- Two of these limit the swing of a robot's shoulder, one at each end; 400 a year.
- Measure from the shoulder's axis and from the outer face of the gear's flange, on which the stop stands.
- Gear: case 310 mm across; two M12 holes on a 344 mm circle, 22.5° apart; a hardened 16 mm pin midway, 22 mm proud.
- The swinging arm has a lug 40 mm wide, from 168 to 246 mm out, starting 24 mm above the flange.
- It strikes a rubber buffer, 40 mm across and 15 thick, with an M8 stud 14 long. The buffer is on the left of one stop and on the right of the other.
- Load: 31 kN, from the drive's 6,500 N m peak; a full-speed crash may break the stop.
- One of the two carries a zeroing gauge, 68 mm above the flange: two M5 screws 16 mm apart and two 4 mm pins 32 mm apart, in a radial row centred 187 mm out.

The lug's middle is 207 mm out, beyond the flange's screws, so the post reaches outward from its foot. It runs from 157 to 231 mm and backs the whole 40 mm buffer, centred 45 mm up.

One shape serves both ends of the swing. The M8 thread goes right through the 30 mm post, and the buffer is screwed in from whichever side the lug comes.

It is sand cast in ductile iron, then milled and drilled at the foot and the top. The 20 mm foot ends 187 mm out, under only 30 mm of the post, so the post bends across a slant over the foot's outer edge, 70 mm long and 32 mm from the buffer's centre: 31,400 N × 32 mm / (70 × 30² / 6) = 96 MPa, where ductile iron yields at about 250 MPa. The pin stands 172 mm out and carries 6,500 N m / 0.172 m = 37,800 N across the radius. The foot's curve bears on the case against twisting, which pushes the stop outward with 19,200 N. Without the screws' grip the pin holds both, 42,400 N together, and 42,400 / 201 = 211 MPa is easy for a hardened pin. The two M12 screws hold the foot down. The top face carries the gauge's threads and pin holes in one radial row.

CAD program (build123d, mm):

```python
"""Shoulder stop."""

import math
from collections import namedtuple
from build123d import *

WAYS = {"+X": Vector(1, 0, 0), "-X": Vector(-1, 0, 0), "+Y": Vector(0, 1, 0), "-Y": Vector(0, -1, 0), "+Z": Vector(0, 0, 1), "-Z": Vector(0, 0, -1)}
PITCH = {3: 0.5, 4: 0.7, 5: 0.8, 6: 1, 8: 1.25, 10: 1.5, 12: 1.75, 16: 2}
CLEARANCE = {3: 3.4, 4: 4.5, 5: 5.5, 6: 6.6, 8: 9, 10: 11, 12: 13.5, 16: 17.5, 20: 22}
Holes = namedtuple("Holes", "places d depth thread sink fit", defaults=(0, None, False))
Turned = namedtuple("Turned", "outer inner", defaults=((),))


def spot(axis, at, point=(0, 0)):
    """The point that lies at 'at' along an axis and has these two other coordinates."""
    k = "XYZ".index(axis[-1])
    return Vector(*point[:k], at, *point[k:])


def polar(radius, angle, centre=(0, 0)):
    return centre[0] + radius * math.cos(math.radians(angle)), centre[1] + radius * math.sin(math.radians(angle))


def grid(width, height, centre=(0, 0)):
    return [(centre[0] + u * width / 2, centre[1] + v * height / 2) for u, v in ((-1, -1), (1, -1), (1, 1), (-1, 1))]


def rectangle(width, height, radius=0, centre=(0, 0)):
    return [(*p, radius) for p in grid(width, height, centre)]


def on(side, at, points=((0, 0),)):
    """Places on a face that looks toward side."""
    return [(spot(side, at, p), WAYS[side]) for p in points]


def tapped(places, size, thread, through=False, sink=None):
    return Holes(places, size, thread if through else thread + 3 * PITCH[size], thread, sink)


def bolted(places, size, depth, sink=None):
    """Clearance holes, placed at the seat of the head; sink is a counterbore (diameter, height) above that seat."""
    return Holes(places, CLEARANCE[size], depth, 0, sink)


def reamed(places, size, depth):
    return Holes(places, size, depth, fit=True)


def dowelled(places, size, depth):
    """Blind holes, into which dowels are pressed down to the floor."""
    return reamed(places, size - PRESS, depth)


PRESS = 0.02
WIDE_SLIP = 0.1
Reducer = namedtuple("Reducer", "body flange bolts carrier out_bolts out_size pin_circle crank_circle eye")
LARGE = Reducer(310, 370, 344, 250, 200, 16, 276, 152, 52)
CASE_FLANGE = 18
CASE_BOLTS = 32
BOLT_STEP = 2 * 360 / CASE_BOLTS  # between the two bolts of a stop block
Stop = namedtuple("Stop", "size depth post height pad buffer first_bolts flare", defaults=(0,))
SHOULDER_STOP = Stop(LARGE, 74, 30, 68, (50, 45), (40, 15, 14), (0, 9))
BASE_STOP = Stop(LARGE, 55, 50, 70, (31, 45), (45, 60, 12), (1,), 26)
STOP_PLATE = 20
STOP_SEAT = 11
STOP_DOWEL = (16, 60)
STOP_DOWEL_SUNK = 20
STOP_GAUGE = 32
GAUGE_REACH = 56
GAUGE_SHEET = 6
GAUGE_BOLTS = (-8, 8)
GAUGE_PINS = (-16, 16)
GAUGE_DOWEL = (4, 14)


def gauge_foot(plane, reach=GAUGE_REACH):
    return Plane(plane.from_local_coords((-reach, 0, 0)), plane.x_dir, plane.z_dir)


def gauge_holes(foot, name="gauge"):
    """The holes of the face that the zeroing gauge stands on."""
    screws, pins = ([(foot.from_local_coords((0, y, 0)), foot.z_dir) for y in row] for row in (GAUGE_BOLTS, GAUGE_PINS))
    return {name: tapped(screws, 5, 12), name + " dowels": dowelled(pins, GAUGE_DOWEL[0], GAUGE_DOWEL[1] - GAUGE_SHEET)}


CUT, KEEP = Mode.SUBTRACT, Mode.INTERSECT
Stroke = namedtuple("Stroke", "start end radius", defaults=(0,))  # a line, or an arc that turns left if its radius is positive


def strokes(corners):
    """The lines and arcs of a closed outline."""
    if isinstance(corners[0], Stroke):
        return list(corners)
    turns = []
    for before, corner, after in zip([corners[-1], *corners], corners, [*corners[1:], corners[0]]):
        here, size = Vector(*corner[:2]), corner[2] if len(corner) > 2 else 0
        if not size:
            turns.append(Stroke(corner[:2], corner[:2]))
            continue
        back, ahead = ((Vector(*p[:2]) - here).normalized() for p in (before, after))
        reach = size / math.tan(math.acos(back.dot(ahead)) / 2) if size > 0 else -size
        a, b = here + back * reach, here + ahead * reach
        turns.append(Stroke((a.X, a.Y), (b.X, b.Y), math.copysign(max(size, 0), ahead.cross(back).Z)))
    every = [s for a, b in zip(turns, [*turns[1:], turns[0]]) for s in (a, Stroke(a.end, b.start))]
    return [s for s in every if math.dist(s.start, s.end) > 1e-6]


def sketch(where, corners):
    with BuildSketch(where) as drawn:
        with BuildLine():
            for start, end, radius in strokes(corners):
                RadiusArc(start, end, -radius) if radius else Line(start, end)
        make_face()
    return drawn.sketch


def across(axis, at):
    return {"X": Plane.YZ.offset(at), "Y": Plane.XZ.offset(-at), "Z": Plane.XY.offset(at)}[axis]


def pad(axis, corners, start, end, mode=Mode.ADD):
    extrude(sketch(across(axis, min(start, end)), corners), abs(end - start), dir=WAYS["+" + axis], mode=mode)


def taper(axis, sections, mode=Mode.ADD):
    """A drafted body through (place, outline) sections."""
    loft([sketch(across(axis, at), corners).face() for at, corners in sections], ruled=True, mode=mode)


def closed(turned):
    """The whole profile of a round piece; a bore that stops short of an end is blind."""
    outer, inner = turned
    low, high = outer[0][1], outer[-1][1]
    if not inner:
        return [(0, low), *outer, (0, high)]
    top = [] if inner[-1][1] == high else [(0, high), (0, inner[-1][1])]
    bottom = [] if inner[0][1] == low else [(0, inner[0][1]), (0, low)]
    return [*outer, *top, *inner[::-1], *bottom]


def turn(axis, profile, centre=(0, 0), mode=Mode.ADD):
    way, origin = WAYS["+" + axis], spot(axis, 0, centre)
    out = WAYS["-Y" if axis == "X" else "-X"]
    corners = [(d / 2, *rest) for d, *rest in (closed(profile) if isinstance(profile, Turned) else profile)]
    revolve(sketch(Plane(origin, out, out.cross(way)), corners), Axis(origin, way), mode=mode)


def sleeve(outside, bore, start, end, mode=Mode.ADD):
    turn("Z", [(bore, start), (outside, start), (outside, end), (bore, end)], mode=mode)


def drill(*patterns):
    """Holes, each with its thread, the drilled run-out under it and the counterbore over it."""
    cutters = []
    for holes in patterns:
        steps = [(tap_drill(holes.d), -holes.depth, -holes.thread)] if 0 < holes.thread < holes.depth else []
        steps += [(holes.d, -(holes.thread or holes.depth), 0)] + ([(holes.sink[0], 0, holes.sink[1])] if holes.sink else [])
        with BuildPart(mode=Mode.PRIVATE) as hole:
            turn("Z", Turned([(d, z) for d, *span in steps for z in span]))
        cutters += [Plane(point, z_dir=out) * hole.part for point, out in holes.places]
    add(cutters, mode=CUT)


def tap_drill(size):
    return round(size - PITCH[size] + 0.01, 1)


def ridge(centre, width, bottom, top, y0, y1):
    """A pad that crosses the parting at y = 0, drafted both ways from it."""
    grown = lambda y: 0.05 * (max(-y0, y1) - abs(y))
    taper("Y", [(y, rectangle(width + grown(y), top - bottom + grown(y), 3, (centre, (top + bottom) / 2))) for y in (y0, 0, y1)])


def stop_extent(stop):
    """Inner end and outer end of a stop block's post, and half the width of its foot."""
    inner = stop.size.body / 2 + 2
    return inner, inner + stop.depth, round(polar(stop.size.bolts / 2, BOLT_STEP / 2)[1]) + 15


def stop_gauge(stop):
    """The zeroing gauge lies face down on the post, and looks at the swinging arm."""
    return Plane((stop.size.body / 2 + STOP_GAUGE, -GAUGE_REACH, stop.height + GAUGE_SHEET), WAYS["-Y"], WAYS["-Z"])


def buffer_seat(stop, side):
    sign = WAYS[side].Y
    return Vector(stop_extent(stop)[0] + stop.pad[0], sign * stop.post / 2, stop.pad[1]), Vector(*polar(1, sign * (90 + stop.flare)), 0)


def post_side(stop, x):
    """Half the width of a stop block's post."""
    return stop.post / 2 + (x - stop_extent(stop)[0] - stop.pad[0]) * math.tan(math.radians(stop.flare))


def stop_holes(stop):
    radius, faces = stop.size.bolts / 2, [buffer_seat(stop, side) for side in ("+Y", "-Y")]
    holes = {"bolts": bolted(on("+Z", STOP_SEAT, [polar(radius, s * BOLT_STEP / 2) for s in (-1, 1)]), 12, STOP_SEAT, (19, STOP_PLATE + 2 - STOP_SEAT)),
             "dowel": reamed(on("-Z", 0, [(radius, 0)]), STOP_DOWEL[0] + PRESS, STOP_DOWEL[1] - STOP_DOWEL_SUNK - CASE_FLANGE + 2),
             "buffer": tapped(faces, 8, stop.buffer[2] + 2) if stop.flare else tapped(faces[:1], 8, stop.post, through=True)}
    if stop is not BASE_STOP:
        holes |= gauge_holes(-gauge_foot(stop_gauge(stop)).offset(GAUGE_SHEET))
    return holes


def stop_skin(stop):
    inner, outer, half = stop_extent(stop)
    with BuildPart() as skin:
        ridge((inner + outer) / 2, stop.depth, -3, stop.height + 2, -post_side(stop, outer - 2), post_side(stop, outer - 2))
        if stop.flare:
            pad("Z", [(x, side * post_side(stop, x)) for x, side in ((inner - 5, -1), (outer + 5, -1), (outer + 5, 1), (inner - 5, 1))], -10, stop.height + 10, KEEP)
        ridge(inner + 9, 42, -3, STOP_PLATE, -half, half)
    return skin.part


stop = SHOULDER_STOP

with BuildPart() as block:
    add(stop_skin(stop))
    sleeve(2 * stop.size.body, stop.size.body + WIDE_SLIP, 0, stop.height, KEEP)
    drill(*stop_holes(stop).values())

result = block.part
```
